Two blades swing on the posts of a small rotor hub, and something has to keep them on. That is this part. Each quadcopter has four, so 800,000 a year.

Take z = 0 at the tops of the posts. The posts are 3 mm across, 6 mm either side of the rotor's axis, each with a 1.1 mm pilot for a 1.4 mm screw. Between them the hub's round centre boss, 3.7 mm across at this height, rises to z 1.5. The blades' eyes are 6.8 mm across, and their tops lie 0.15 mm below the posts' tops; they must stay free to swing.

At 7,700 rpm each blade pulls outward with about 9 N. When the aircraft is folded another arm passes over at z 3.3. Owners take this part off with a small screwdriver to change blades.

A flat bar with round ends covers both eyes: 19 × 7 mm, so its ends are just wider than the 6.8 mm eyes. It rests on the posts, not on the blades, and the 0.15 mm below it keeps them free. Screwed to both posts, it also ties their tops together against the blades' 9 N pull, so neither post stands as a bare cantilever.

At 1.5 mm thick it ends level with the centre boss and leaves 1.8 mm under the passing arm. The boss passes through a 3.9 mm hole, which centres the cap to about 0.1 mm and so helps the rotor's balance.

The screws are countersunk 0.5 mm, so no heads stand up. The upper edge has a 0.3 mm chamfer. ABS is stiff enough for this, and the shape comes from a plain two-part injection mould.

The model, in CadQuery:

```python
"""Hub cap."""

import math

import cadquery as cq

SCREW_D = 1.4
CLEAR_D = 1.6
SUNK_D = 2.4
SUNK_H = 0.5
HUB_T = 1.5
HUB_W = 7
HUB_BOSS_D = 3.8
PIN_AT = 6

SUNK_ANGLE = 2 * math.degrees(math.atan2((SUNK_D - SCREW_D) / 2, SUNK_H))

cap = (
    cq.Workplane("XY")
    .slot2D(2 * PIN_AT + HUB_W, HUB_W)
    .extrude(HUB_T)
    .faces(">Z")
    .chamfer(0.3)
    .faces(">Z")
    .workplane(origin=(0, 0, 0))
    .hole(HUB_BOSS_D + 0.1)
    .faces(">Z")
    .workplane(origin=(0, 0, 0))
    .pushPoints([(-PIN_AT, 0), (PIN_AT, 0)])
    .cskHole(CLEAR_D, SUNK_D, SUNK_ANGLE)
)

result = cap
```
